A sleeve with all the cables of a robot runs up the outside of its upper arm. Design the part that carries it.

Datum: the shoulder axis, height measured up the arm, x forward, depth from the face of four bosses. The bosses have M6 threads at x −8 and 24, heights 230 and 600. The arm's surface lies 4 mm below that face from height 222 to 675, and falls away beyond.

Three cable clamps, each with two M5 screws 40 mm apart:
- x −30, height 120, its cable aimed at the shoulder axis;
- x −30, height 704, cable upright;
- one behind the arm, facing rearward at x −64, height 630, 43 mm inward of the boss face, its two screws in a line 20° off upright, the upper one nearer that face.

The arm's rear side is at x −52 there. Allow 50 N at each clamp. 200 a year, for workshop air.

One sheet can reach all three clamps: 3 mm DC01, cut by laser, bent and powder coated. It is 612 mm long, from height 106 to 718, and mostly about 56 mm wide. It widens forward only where the front screws sit.

The end clamps lie 104 and 110 mm beyond the screws. With 50 N there, the bending stress is about 50 × 110 / (56 × 3.04² / 6) = 64 MPa. Both clamps sit where the arm's surface falls away, which leaves room for their nuts behind the sheet. The lower clamp's holes are turned 14°, since 30 / 120 is the slope toward the shoulder axis.

For the third clamp an ear, 56 mm wide, folds inward behind the arm. It clears the arm's side by about 9 mm, enough for its nuts. A lip along the rear edge, from 142 to 550, folds outward. It stiffens the long span and stands beside the sleeve.

The part in build123d (millimetres):

```python
"""Harness guard: x forward and y up the arm from the shoulder axis, z outward from the bosses' face."""

import math
from typing import NamedTuple
from build123d import *

FLAT = Plane.XY
CENTRE = (0, 0)
DRILL_POINT = math.tan(math.radians(20))  # height over radius of a 140 degree point
SHEET = 3.04
PITCH = {3: 0.5, 4: 0.7, 5: 0.8, 6: 1, 8: 1.25, 10: 1.5, 12: 1.75, 16: 2}
CLEARANCE = {3: 3.4, 4: 4.5, 5: 5.5, 6: 6.6, 8: 9, 10: 11, 12: 13.5, 16: 18}
COUNTERBORE = {3: 6.5, 4: 8, 5: 10, 6: 11, 8: 15, 10: 18, 12: 20, 16: 30}


class Holes(NamedTuple):
    """Like holes from start to end. kind: plain, clear (for a screw of size d), sunk, tapped or reamed; seat: the floor of a counterbore; wide: its diameter, if not the usual one."""

    plane: Plane
    spots: list
    start: float
    end: float
    d: float
    kind: str
    through: bool = True
    seat: float | None = None
    pitch: float | None = None
    wide: float | None = None


class Flap(NamedTuple):
    """A flange folded up by an angle, or down by a negative one, from the edge a to b of a blank; its corners and holes count along that edge and on from the bend."""

    a: tuple
    b: tuple
    high: float
    holes: list = []
    corner: float = 4
    angle: float = 90

    @property
    def corners(self):
        long = math.dist(self.a, self.b)
        return [(0, 0, 0), (long, 0, 0), (long, self.high, self.corner), (0, self.high, self.corner)]


class Blank(NamedTuple):
    """A laser-cut piece on z = 0, bent at a radius of one thickness; holes are (spots, diameter)."""

    thick: float
    corners: list
    holes: list = []
    windows: list = []
    flaps: list = []


def polar(radius, angle, centre=CENTRE):
    return centre[0] + radius * math.cos(math.radians(angle)), centre[1] + radius * math.sin(math.radians(angle))


def circle_of(d, count, first=0.0, centre=CENTRE):
    return [polar(d / 2, first + 360 * k / count, centre) for k in range(count)]


def grid(us, vs):
    return [(u, v) for u in us for v in vs]


def box(u0, u1, v0, v1, r=0.0):
    return [(u0, v0, r), (u1, v0, r), (u1, v1, r), (u0, v1, r)]


CLAMP_PITCH = 40
GUARD_SPOTS = grid((-8, 24), (230, 600))


def clamp_holes(spot, turn=0):
    return circle_of(CLAMP_PITCH, 2, turn, spot), CLEARANCE[5]


SLEEVE_AT, LOWER_CLAMP_AT, UPPER_CLAMP_AT, LOWER_CLAMP_TURN = -30, 120, 704, 14  # the lower clamp aims at the shoulder axis
EAR_AT, EAR_HALF, EAR_CLAMP_AT, EAR_CLAMP_TURN = (-58, 630), 28, 40, 20  # an ear behind the arm holds the motors' lines where they leave the sleeve
GUARD_EAR = Flap(polar(EAR_HALF, 90, EAR_AT), polar(EAR_HALF, -90, EAR_AT), 56, [clamp_holes((EAR_HALF, EAR_CLAMP_AT), EAR_CLAMP_TURN)], 8, -90)
GUARD_LIP = Flap((-50, 550), (-50, 142), 14)
HARNESS_GUARD = Blank(SHEET, [(-57, 106, 5), (0, 106, 5), (6, 200, 5), (38, 208, 8), (38, 252, 8), (6, 262, 5), (6, 568, 5), (38, 578, 8), (38, 622, 8), (6, 630, 5), (0, UPPER_CLAMP_AT + 14, 5), (-58, UPPER_CLAMP_AT + 14, 5),
                              (-58, 668, 3), (-50, 664, 2), (-50, GUARD_EAR.a[1], 2), GUARD_EAR.a, GUARD_EAR.b, (-42, GUARD_EAR.b[1], 4), (-42, GUARD_LIP.a[1], 4), GUARD_LIP.a, GUARD_LIP.b,
                              (-46, GUARD_LIP.b[1], 2), (-46, 136, 2), (-57, 132, 3)],
                      [(GUARD_SPOTS, CLEARANCE[6]), (grid((26,), (244, 586)), CLEARANCE[4]), clamp_holes((SLEEVE_AT, LOWER_CLAMP_AT), LOWER_CLAMP_TURN), clamp_holes((SLEEVE_AT, UPPER_CLAMP_AT))],
                      flaps=[GUARD_LIP, GUARD_EAR])


def outline(corners, inset=0.0):
    """A closed wire through corners (u, v, radius), drawn in by inset."""
    points = [Vector(c[0], c[1]) for c in corners]
    hand = math.copysign(1, sum(a.cross(b).Z for a, b in zip(points, points[1:] + points[:1])))
    turns = []
    for k, (p, c) in enumerate(zip(points, corners)):
        a, b = (p - points[k - 1]).normalized(), (points[(k + 1) % len(points)] - p).normalized()
        angle = math.atan2(a.cross(b).Z, a.dot(b))
        p = p + Vector(-a.Y - b.Y, a.X + b.X) * (hand * inset / (1 + a.dot(b)))
        if len(c) > 2 and c[2]:
            r = max(c[2] - inset * hand * math.copysign(1, angle), 1)
            reach = r * math.tan(abs(angle) / 2)
            turns.append((p - a * reach, p + (b - a).normalized() * (r / math.cos(angle / 2) - r), p + b * reach))
        else:
            turns.append((p,))
    edges = []
    for here, after in zip(turns, turns[1:] + turns[:1]):
        if len(here) == 3:
            edges.append(Edge.make_three_point_arc(*here))
        if (after[0] - here[-1]).length > 1e-6:
            edges.append(Edge.make_line(here[-1], after[0]))
    return Wire(edges)


def sketch(plane, corners, level, inset=0.0):
    return plane.offset(level) * Face(outline(corners, inset))


def pad(plane, corners, start, end, mode=Mode.ADD):
    """Extrudes an outline from one level to another."""
    return extrude(sketch(plane, corners, min(start, end)), abs(end - start), dir=plane.z_dir, mode=mode)


def drill_size(holes):
    if holes.kind == "tapped":
        return round(holes.d - (holes.pitch or PITCH[holes.d]) + 0.001, 1)
    if holes.kind == "reamed":
        return round(holes.d - (0.2 if holes.d < 13 else 0.5), 1)
    return CLEARANCE[holes.d] if holes.kind in ("clear", "sunk") else holes.d


def drill_depth(holes):
    """How deep the drill's full diameter goes: three pitches past a blind thread, 1 mm past a reamer."""
    past = 3 * (holes.pitch or PITCH[holes.d]) if holes.kind == "tapped" else holes.kind == "reamed"
    return abs(holes.end - holes.start) + past * (not holes.through)


def hole_line(holes):
    """One of the Holes as (radius, depth)."""
    r, deep, core = (holes.d if holes.kind in ("tapped", "reamed") else drill_size(holes)) / 2, abs(holes.end - holes.start), drill_size(holes) / 2
    line = [(r, 0)]
    if holes.seat is not None:
        wide, seat = (holes.wide or COUNTERBORE[holes.d]) / 2, abs(holes.seat - holes.start)
        line = [(wide, 0), (wide, seat), (r, seat)]
    if holes.kind == "sunk":  # ISO 10642
        line = [(1.12 * holes.d, 0), (r, 1.12 * holes.d - r)]
    line.append((r, deep))
    if drill_depth(holes) > deep:
        line += [(core, deep), (core, drill_depth(holes))]
    return [(0, 0), *line, (0, drill_depth(holes) + (0 if holes.through else core * DRILL_POINT))]


def drill(*patterns):
    for holes in patterns:
        way = math.copysign(1, holes.end - holes.start)
        cutter = Solid.revolve(Plane.XZ * Face(outline([(r, way * depth) for r, depth in hole_line(holes)])), 360, Axis.Z)
        add([holes.plane.location * Pos(u, v, holes.start) * cutter for u, v in holes.spots], mode=Mode.SUBTRACT)


def cut_and_fold(blank):
    t = blank.thick
    pad(FLAT, blank.corners, 0, t)
    for window in blank.windows:
        pad(FLAT, window, 0, t, Mode.SUBTRACT)
    drill(*(Holes(FLAT, spots, t, 0, d, "plain") for spots, d in blank.holes))
    for flap in blank.flaps:
        a, along = Vector(flap.a), (Vector(flap.b) - Vector(flap.a)).normalized()
        out, sense = along.cross(Vector(0, 0, 1)), math.copysign(1, flap.angle)
        bend = Axis(a + Vector(0, 0, t / 2 + sense * 1.5 * t), -along * sense)
        revolve(sketch(Plane(a, x_dir=along, z_dir=out), box(0, math.dist(flap.a, flap.b), 0, t), 0), bend, abs(flap.angle))
        normal = out * math.sin(math.radians(flap.angle)) - Vector(0, 0, math.cos(math.radians(flap.angle)))
        wall = Plane(bend.position + normal * (sense * 1.5 * t - t / 2), x_dir=along, z_dir=normal)
        pad(wall, flap.corners, 0, t)
        drill(*(Holes(wall, spots, t, 0, d, "plain") for spots, d in flap.holes))


with BuildPart() as part:
    cut_and_fold(HARNESS_GUARD)

result = part.part
```
